Between a robot's shoulder reducer and its upper arm sits a hub. Positions run along the shoulder axis from the arm's middle plane, positive toward the reducer.

- Reducer output: face at +65 mm, 63 mm across, with a centring recess 31.5 mm wide and 6 deep. On a 50 mm circle it has seven M6 threads and, in the eighth place, a hole for a 6 mm locating pin.
- The arm is 32 mm wide and clamps round a 72 mm seat in two halves; an 8 mm pin that stands 5 mm out of its upper half sets its angle.
- Bolted to the reducer, the hub passes through a 90 mm bore. A wall stands at −46 mm.
- With the arm level, a 6 mm gauge pin enters from below at +59 mm.
- Torque: 125 N m peak, 390 in an emergency stop. Bending: up to 850 N m.
- 1,200 a year.

I turn it from 6061-T6 at 84 mm diameter, which passes the 90 mm bore, and end it at −34 mm, 12 mm short of the wall. The arm's seat, 72 mm across, lies between two shoulders 32.2 mm apart, so the arm is also held sideways.

A 62 mm bore from the free end leaves a floor 12 mm thick. The M6 screws stand on it, with heads that reach out to 60 mm, and an M6 × 20 has 8 mm of thread in the reducer. A spigot of 31.47 mm centres the joint.

The wall under the arm is 5 mm. If it saw all 850 N m, the bending stress would be 850,000/16,500 = 52 MPa. The arm's pin goes through this wall: should the clamp slip at 125 N m, 3.5 kN on 8 × 5 mm gives 87 MPa. At the 390 N m of an emergency stop it would be 271 MPa, about the metal's yield, so there the clamp has to carry its share.

The gauge hole is 7 mm deep and ends in the solid floor. Two shallow grooves run round the outside.

The model, in OpenSCAD:

```openscad
// Hub. z runs along the shoulder axis from the arm's middle plane toward the reducer; with the arm level, y points down.

$fn = 192;
eps = 0.01;

CLEAR_6 = 6.6;
// a gauge pin enters the hub from below when the arm is level
ZERO_PIN = 6;
ZERO_Z = 59;
ZERO_DEPTH = 7;
REDUCER_Z = 95;
REDUCER_NOSE = 30;
OUTPUT_PCD = 50;
OUTPUT_RECESS = 31.5;
OUTPUT_DOWEL = 6;
OUTPUT_DOWEL_DEPTH = 10;
HUB_D = 84;
HUB_JOURNAL = 72;
HUB_BORE = 62;
HUB_END = -34;
HUB_FLOOR = 12;
HUB_FACE = REDUCER_Z - REDUCER_NOSE;
HUB_GROOVES = [24, 34];
HUB_PIN = 8;
ARM_W = 32;

// A hole down from the origin.
module bore(diameter, depth) {
    translate([0, 0, -depth])
        cylinder(d = diameter, h = depth + eps);
}

// The chamfer of a hole at the origin.
module lead_in(diameter, size = 0.5) {
    translate([0, 0, -size])
        cylinder(r1 = diameter / 2, r2 = diameter / 2 + size + eps, h = size + eps);
}

module hub_profile() {
    skin = HUB_D / 2;
    journal = HUB_JOURNAL / 2;
    cheek = ARM_W / 2 + 0.1;
    spigot = OUTPUT_RECESS / 2;
    grooves = [
        for (z = HUB_GROOVES)
            each [[skin, z], [skin - 2, z], [skin - 2, z + 3], [skin, z + 3]]
    ];
    polygon([
        [0, HUB_FACE - HUB_FLOOR],
        [HUB_BORE / 2, HUB_FACE - HUB_FLOOR],
        [HUB_BORE / 2, HUB_END + 1],
        [HUB_BORE / 2 + 1, HUB_END],
        [skin - 2, HUB_END],
        [skin, HUB_END + 2],
        [skin, -cheek],
        [journal, -cheek],
        [journal, cheek],
        [skin, cheek],
        each grooves,
        [skin, HUB_FACE - 1],
        [skin - 1, HUB_FACE],
        [spigot - 0.015, HUB_FACE],
        [spigot - 0.015, HUB_FACE + 4.5],
        [spigot - 0.5, HUB_FACE + 5],
        [0, HUB_FACE + 5]
    ]);
}

module hub() {
    difference() {
        rotate_extrude()
            hub_profile();

        for (k = [1:7])
            rotate([0, 0, 360 * k / 8])
                translate([OUTPUT_PCD / 2, 0, HUB_FACE])
                    bore(CLEAR_6, HUB_FLOOR + eps);

        translate([OUTPUT_PCD / 2, 0, HUB_FACE]) {
            bore(OUTPUT_DOWEL - 0.02, OUTPUT_DOWEL_DEPTH);
            lead_in(OUTPUT_DOWEL - 0.02);
        }

        translate([0, -HUB_JOURNAL / 2, 0])
            rotate([90, 0, 0])
                bore(HUB_PIN + 0.02, 7);

        translate([0, HUB_D / 2, ZERO_Z])
            rotate([-90, 0, 0]) {
                bore(ZERO_PIN, ZERO_DEPTH);
                lead_in(ZERO_PIN);
            }
    }
}

hub();
```
